Each of a folding drone's four arms turns on one of these, so 240,000 are needed a year. Heights count from the underside of the plastic hinge seat, where the part is pressed in: the seat is 2.4 mm thick with a 2.11 mm hole, the arm's knuckle with its 2.06 mm bore fills 2.6 to 12.4, a 0.4 mm washer follows, then a DIN 6799 clip of size 1.5, and the top cover has a 2.2 mm socket from 13.5 to 16.4. A cam spring pushes the arm upward against the washer with up to 43 N, and rotor thrust tilts the arm with 139 N mm. Expect outdoor damp and greased plastic.

The spring tries to pull the pin up out of soft plastic, so I give it a head below the seat: 3.6 mm across and 0.8 thick. It spreads 43 N at about 6 MPa, and the press fit need not hold that force. A short knurl, 2.2 mm across, grips the 2.11 mm hole and ends 2.2 mm up, below the knuckle.

The shank is 2 mm. Even if it took the whole 139 N mm, it would see 177 MPa, so boron steel hardened to class 10.9 has ample reserve. The clip's groove starts at 12.8 mm, right above the washer, and its 1.5 mm core carries the spring at 24 MPa. The shank ends at 16 mm, 2.5 mm into the cover's socket, which steadies it once it bends.

At 240,000 a year, heading wastes almost no steel. Only the groove is turned, and zinc keeps off rust.

CAD program (CadQuery, mm):

```python
"""Hinge pin. Its origin is the face of its head that bears on the shell."""

import math
import cadquery as cq

KNUCKLE_H = 9.8
PIN_D, PIN_LENGTH, PIN_DEPTH, PIN_HEAD, PIN_KNURL = 2, 16, 2.6, (3.6, 0.8), (2.2, 2.2)  # head and knurl: diameter, length
WASHER_T = 0.4
CLIP_GROOVE = (1.5, 0.5)
CHAMFER = 0.2


def tan(degrees):
    return math.tan(math.radians(degrees))


groove = PIN_DEPTH + KNUCKLE_H + WASHER_T
pin = (
    cq.Workplane("XZ")
    .polyline([
        (0, -PIN_HEAD[1]),
        (PIN_HEAD[0] / 2 - CHAMFER, -PIN_HEAD[1]),
        (PIN_HEAD[0] / 2, -PIN_HEAD[1] + CHAMFER),
        (PIN_HEAD[0] / 2, 0),
        (PIN_KNURL[0] / 2, 0),
        (PIN_KNURL[0] / 2, PIN_KNURL[1] - 0.3),
        (PIN_D / 2 + 0.3 * tan(18), PIN_KNURL[1] - 0.3),
        (PIN_D / 2, PIN_KNURL[1]),
        (PIN_D / 2, groove),
        (CLIP_GROOVE[0] / 2, groove),
        (CLIP_GROOVE[0] / 2, groove + CLIP_GROOVE[1]),
        (PIN_D / 2, groove + CLIP_GROOVE[1]),
        (PIN_D / 2, PIN_LENGTH - CHAMFER),
        (PIN_D / 2 - CHAMFER, PIN_LENGTH),
        (0, PIN_LENGTH),
    ])
    .close()
    .revolve(360, (0, 0, 0), (0, 1, 0))
)

result = pin
```
